The electronics of an inspection robot stand on a shelf between two cross rails. 60 shelves are needed a year.

Datum: the shelf's middle, at the height of the rails' top faces.

- Rails: 20 mm wide, along x, centred at y = ±185, with a slot along the top for M5 nuts. Corner posts leave x = ±115 free.
- Computer, 1.6 kg: M4 threads in its base at (±50, 45) and (±50, 145).
- Network switch and router, 0.4 kg together: M4 threads at y = −45, x = −84, −20, 20 and 84.
- Circuit board on pressed-in pillars that need 4.2 mm holes at (±55, −157) and (±55, −103).
- Added instruments: 5 kg near the middle.
- Cables cross from 21 mm below the rails' tops.
- Sag under this load: below 0.5 mm. Dry, indoors.

Seven kilograms, 69 N, over a 370 mm span settle the shape. A flat 3 mm sheet would sag about 2 mm in the middle. With both long edges folded down it becomes a shallow channel of about 18,000 mm⁴, and its folded edges sag 69 × 370³ / (48 × 70,000 × 18,000) = 0.06 mm.

Between the folds, though, the sheet is flat and 208 mm wide. If the instruments' 49 N stand on a small spot in the middle, they dish it as a plate held at its four edges, by a further 0.176 × 49 × 208² / (70,000 × 3³) = 0.2 mm. The whole sag is thus about 0.3 mm. This dish settles the thickness: in 2 mm sheet it would be 0.7 mm and the whole sag 0.8 mm, 0.3 mm too much.

The shelf is one piece of 3 mm 5052-H32, laser-cut and folded twice. It is 220 mm wide, which leaves 5 mm to the posts on each side, and 390 mm long, so that its ends cover the rails. The edges hang 20 mm, just above the cables. They stop at y = ±165, 10 mm short of the rails, so that the sheet lies flat on them.

Four 5.5 mm holes at (±85, ±185) meet the rails' slots. The units are screwed from below through 4.5 mm holes. All holes are cut in the same laser run as the outline.

CAD program (OpenSCAD, mm):

```openscad
/* Shelf. */

$fn = 96;

SHEET = 3;  // thickness, and the inside radius of the bends; 2 would dish too far between the folds
CLEAR_M4 = 4.5;  // ISO 273, medium
CLEAR_M5 = 5.5;
PROFILE = 20;
POST_Y = 185;
SHELF_W = 220;
SHELF_FLANGE = 17;
SHELF_SCREW_X = 85;
eps = 0.01;

function corners(width, length) =
    [for (x = [-1, 1], y = [-1, 1]) [x * width / 2, y * length / 2]];

// Where points of these frames lie in the shelf's plan.
function plan(frames, points) = [for (frame = frames, p = points) frame + p];

COMPUTER_HOLES = corners(100, 100);
SMALL_UNIT_HOLES = [[-32, 0], [32, 0]];
COMPUTER_AT = [0, 95];
SWITCH_AT = [-52, -45];
ROUTER_AT = [52, -45];
CONTROL_HOLES = corners(110, 54);
CONTROL_AT = [0, -130];
STANDOFF_HOLE = 4.2;  // M3 self-clinching standoff

SHELF_HOLES = corners(2 * SHELF_SCREW_X, 2 * POST_Y);
SHELF_UNIT_HOLES = concat(
    plan([COMPUTER_AT], COMPUTER_HOLES),
    plan([SWITCH_AT, ROUTER_AT], SMALL_UNIT_HOLES)
);

half = SHELF_W / 2 - 2 * SHEET;
reach = POST_Y - PROFILE;

module bore(d, z0, z1, at) {
    for (p = at)
        translate([p.x, p.y, z0 - eps])
            cylinder(d = d, h = z1 - z0 + 2 * eps);
}

module slab(w, l, z0, z1, r) {
    translate([0, 0, z0])
        linear_extrude(z1 - z0)
            offset(r = r)
                square([w - 2 * r, l - 2 * r], center = true);
}

// Section of a bend down from the sheet's edge at x = 0, with a flat leg.
module flange_section(leg) {
    // root, inside the sheet
    translate([-SHEET, 0])
        square([SHEET + eps, SHEET]);
    // bend
    translate([0, -SHEET])
        intersection() {
            difference() {
                circle(r = 2 * SHEET);
                circle(r = SHEET);
            }
            square(3 * SHEET);
        }
    // leg
    translate([SHEET, -SHEET - leg])
        square([SHEET, leg]);
}

module flange(length, leg) {
    rotate([90, 0, 0])
        linear_extrude(length, center = true)
            flange_section(leg);
}

difference() {
    union() {
        slab(2 * half, 2 * POST_Y + PROFILE, 0, SHEET, r = 3);
        for (turn = [0, 180])
            rotate([0, 0, turn])
                translate([half, 0, 0])
                    flange(2 * reach, SHELF_FLANGE);
    }
    bore(CLEAR_M5, 0, SHEET, SHELF_HOLES);
    bore(CLEAR_M4, 0, SHEET, SHELF_UNIT_HOLES);
    bore(STANDOFF_HOLE, 0, SHEET, plan([CONTROL_AT], CONTROL_HOLES));
}
```
